A serving robot's two fixed arms are joined across its chest by this member, which rests on two frame rails. The rails are 20 mm wide, with their centres 108 mm to each side of the middle, and the arms' common axis lies 20 mm above their tops. At 183 mm to each side, an end disc of 79 mm diameter with a 24 mm eye takes the arm. In the worst case one arm brings 120 N m of twist about that axis, and 210 N downward at 125 mm beyond the disc's seat. Three 3.5 mm leads come up from below at the middle: one goes on straight up to the head, and one goes out to each arm through the discs' eyes. The need is 150 a year, for dry indoor use.

Twist is the main load, so the section has to be closed. In a square steel tube of 40 x 2 mm, 120 N m gives 120,000 / (2 x 38² x 2) = 21 MPa of shear. An open channel with three 40 mm sides of the same wall would see about 750 MPa and fail.

Bending is small: 210 N on the 190 mm from the arm to the rail's outer face is 40 N m, or 11 MPa.

The 40 mm height puts the tube's centre on the arms' axis when it lies on the rails, and its flat underside welds to them directly. It is sawn to 366 mm, so the end discs seat at 183 mm. The hollow is the cable duct. A 20 mm hole through top and bottom at the middle lets the leads in and lets the head's lead pass, with room for a grommet in each wall.

The model, in build123d:

```python
"""Shoulder beam, drawn on end: z runs along it, from arm to arm, and the cable hole's axis x is upright in the robot. The origin is its middle, on the arms' axis."""

from build123d import *

BEAM_W, BEAM_L, BEAM_WALL, BEAM_EYE_D = 40, 366, 2, 20


def holes(places, d, reach=8):
    """Holes through the walls that lie within reach of each place."""
    with Locations(*places):
        Cylinder(d / 2, 2 * reach, mode=Mode.SUBTRACT)


def square_tube(w, wall):
    with BuildSketch() as section:
        RectangleRounded(w, w, 2 * wall)
        RectangleRounded(w - 2 * wall, w - 2 * wall, wall, mode=Mode.SUBTRACT)
    return section.sketch


with BuildPart() as beam:
    extrude(square_tube(BEAM_W, BEAM_WALL), BEAM_L / 2, both=True)
    holes([Rot(0, 90, 0)], BEAM_EYE_D, BEAM_W)

result = beam.part
```
